We need a spacer that holds the two centre plates of a six-rotor aircraft frame apart. Both plates are 2 mm thick; the upper is carbon laminate and the lower is a circuit board. Their facing surfaces must stay 37 mm apart. Each plate has a 3.2 mm hole on the spacer's axis, reached from outside the frame. Fourteen spacers share the work, but let any one survive 174 N along its axis, which is the full thrust of all six motors. The frame flies outdoors in dry weather, and every gram counts. We build 500 frames a year, so 7,000 of these.

At 7,000 a year, a round part that comes off a lathe in one piece is the obvious choice. I turn it from 6061-T6, anodise it and tap M3 at both ends. The threads are 7 mm deep, so an M3 x 8 screw through a 2 mm plate engages 6 mm.

Laminates dislike small, hard contacts. The ends are therefore 8.8 mm across, which gives 53 mm² round the hole against 15 mm² for the bare 5.4 mm shank. The shank leaves 1.2 mm of wall round each thread.

Beyond the drilled holes the post needs little metal, so it tapers to a 3.6 mm waist. There 174 N makes 174 / 10.2 = 17 MPa. The waist saves about 0.55 g a post, or nearly 8 g a frame.

CAD program (build123d, mm):

```python
"""Round post."""

from functools import cache
from build123d import *

PITCH = {1.6: 0.35, 2: 0.4, 2.5: 0.45, 3: 0.5, 7: 1}
GAP = 37
ROUND_POST_THREAD = 7
DOWN = (Align.CENTER, Align.CENTER, Align.MAX)


def outline(points, radius=0, plane=Plane.XY):
    """A polygon with rounded corners; a third number gives a corner a radius of its own."""
    with BuildSketch(plane) as sketch:
        corners = [p[:2] for p in points]
        clockwise = sum(a[0] * b[1] - b[0] * a[1] for a, b in zip(corners, corners[1:] + corners[:1])) < 0
        Polygon(*(corners[::-1] if clockwise else corners), align=None)
        for p in points:
            if r := p[2] if len(p) > 2 else radius:
                fillet(sketch.vertices().sort_by_distance((*p[:2], 0))[0], r)
    return sketch.sketch


def lathe(points, radius=0):
    """A section of radius and height, to be revolved about z."""
    return outline(points, radius, Plane.XZ)


def drilled(d, depth):
    """A blind hole down from z = 0, with the drill's point."""
    with BuildPart() as hole:
        revolve(lathe([(0, 0), (d / 2, 0), (d / 2, -depth), (0, -depth - 0.18 * d)]), Axis.Z)
    return hole.part


def tapped(d, thread, depth):
    """A blind thread down from z = 0, at its major diameter, and the tap drill's hole beyond it."""
    with BuildPart() as hole:
        Cylinder(d / 2, thread, align=DOWN)
        add(drilled(d - PITCH[d], depth))
    return hole.part


def facing(point, way):
    """A place whose z points along way."""
    return Plane(point, z_dir=way).location


ROUND_POST = [(4.4, 0), (4.4, 1.4), (2.7, 1.4), (2.7, 9.5), (1.8, 11.5), (1.8, GAP - 11.5), (2.7, GAP - 9.5), (2.7, GAP - 1.4), (4.4, GAP - 1.4), (4.4, GAP)]


@cache
def make_round_post():
    with BuildPart() as post:
        revolve(lathe([(0, 0), *ROUND_POST, (0, GAP)]), Axis.Z)
        with Locations(facing((0, 0, 0), (0, 0, -1)), (0, 0, GAP)):
            add(tapped(3, ROUND_POST_THREAD, ROUND_POST_THREAD + 1.5), mode=Mode.SUBTRACT)
    return post.part


result = make_round_post()
```
